Inside a closed machine table, eight control units need one upright mounting surface that also bonds them to earth. Six are needed a year, for dry indoor use.

Datum: x from the middle between the legs, z from the floor, in mm. Room: 775 wide, z 60 to 830. The frame has M5 threads at x ±342.5, z 116 and 800.

Each unit takes two M5 screws:
- servo controller, 9 kg, 170 deep: (-35,658) (-305,382)
- power supply: (85,633) (35,487)
- safety unit: (240,623) (140,497)
- cell controller: (-55,328) (-285,192)
- valve block: (135,358) (25,242)
- air unit: (270,393) (210,207)
- contactors: (140,465) (80,379)
- dump valve: (350,363) (320,237)

Two earth bars take M5 screws at x -345, z 375, 465, 515 and 605. Cable bundles up to 54 across pass at (300,700) (0,190) (-338,280) (-250,710).

A flat sheet of 5052 aluminium does both jobs. It stays bare, so the units and earth bars touch metal. It measures 763 x 758 mm, which leaves 6 mm to the leg on each side.

The thickness is 5 mm, so the M5 screws of the units and earth bars have a full diameter of thread in the sheet and need no nut behind it. The heaviest unit weighs 88 N with its middle 85 mm out. Its screws are 276 mm apart in height, so the upper one is pulled with only 88 x 85 / 276 = 27 N.

Four 60 mm holes leave room for grommets round the cable bundles. The frame holes are 5.5 mm clearance holes.

The outline and large holes are laser-cut. The 20 threads are drilled and tapped in a jig, and both faces' edges are broken.

The model, in CadQuery:

```python
"""Back plate."""

import cadquery as cq


def both(v):
    return -v, v


CLEAR = {3: 3.4, 4: 4.5, 5: 5.5, 6: 6.6, 8: 9, 10: 11, 12: 13.5}  # ISO 273 medium
TABLE_Z = 850
TABLE_PLATE = 20
LEG = 110
LEG_FOOT = 60
FOOT_PLATE = 16
LEG_XS = (1245, 2130)
TABLE_RAIL = 60
RAIL_ZS = (LEG_FOOT + FOOT_PLATE + 10 + TABLE_RAIL / 2, TABLE_Z - TABLE_PLATE - TABLE_RAIL / 2)
END_SPAN = LEG_XS[1] - LEG_XS[0] - LEG
RAIL_SCREW = 90
PANEL_Z = (64, TABLE_Z - TABLE_PLATE - 8)
BACK_PLATE = 5
UNITS = {"Servo controller": (-170, 520, 300, 260, 170), "Power supply": (60, 560, 80, 130, 120), "Safety unit": (190, 560, 130, 110, 110),  # x, z, width, height, depth
         "Cell controller": (-170, 260, 260, 120, 90), "Valve block": (80, 300, 140, 100, 70), "Air unit": (240, 300, 90, 170, 70),
         "Motor contactors": (110, 422, 90, 70, 110), "Dump valve": (335, 300, 60, 110, 70)}
BACK_WAYS = ((300, 700), (0, 190), (-338, 280), (-250, 710))
EARTH_X = -345
EARTH_ZS = (420, 560)
EARTH_SCREWS = both(45)


def panel_screws(span):
    return [(x, y) for x in both(span / 2 - RAIL_SCREW / 2) for y in RAIL_ZS]


def panel(span, thick, holes=()):
    """Lies flat, with y the height over the floor; holes are (points, diameter)."""
    p = (
        cq.Workplane("XY")
        .moveTo(0, sum(PANEL_Z) / 2)
        .rect(span - 12, PANEL_Z[1] - PANEL_Z[0])
        .extrude(thick)
        .edges("|Z")
        .fillet(3)
    )
    for points, d in [(panel_screws(span), CLEAR[5]), *holes]:
        p = p.cut(cq.Workplane("XY").pushPoints(points).circle(d / 2).extrude(thick))
    return p


def unit_screws(name):
    x, z, wide, high, _ = UNITS[name]
    return [(x + side * (wide / 2 - 15), z + side * (high / 2 + 8)) for side in both(1)]


def make_back_plate():
    unit_holes = [point for name in UNITS for point in unit_screws(name)]
    earth_holes = [(EARTH_X, z + dz) for z in EARTH_ZS for dz in EARTH_SCREWS]
    return panel(END_SPAN, BACK_PLATE, [(unit_holes, 5), (BACK_WAYS, 60), (earth_holes, 5)])


result = make_back_plate()
```
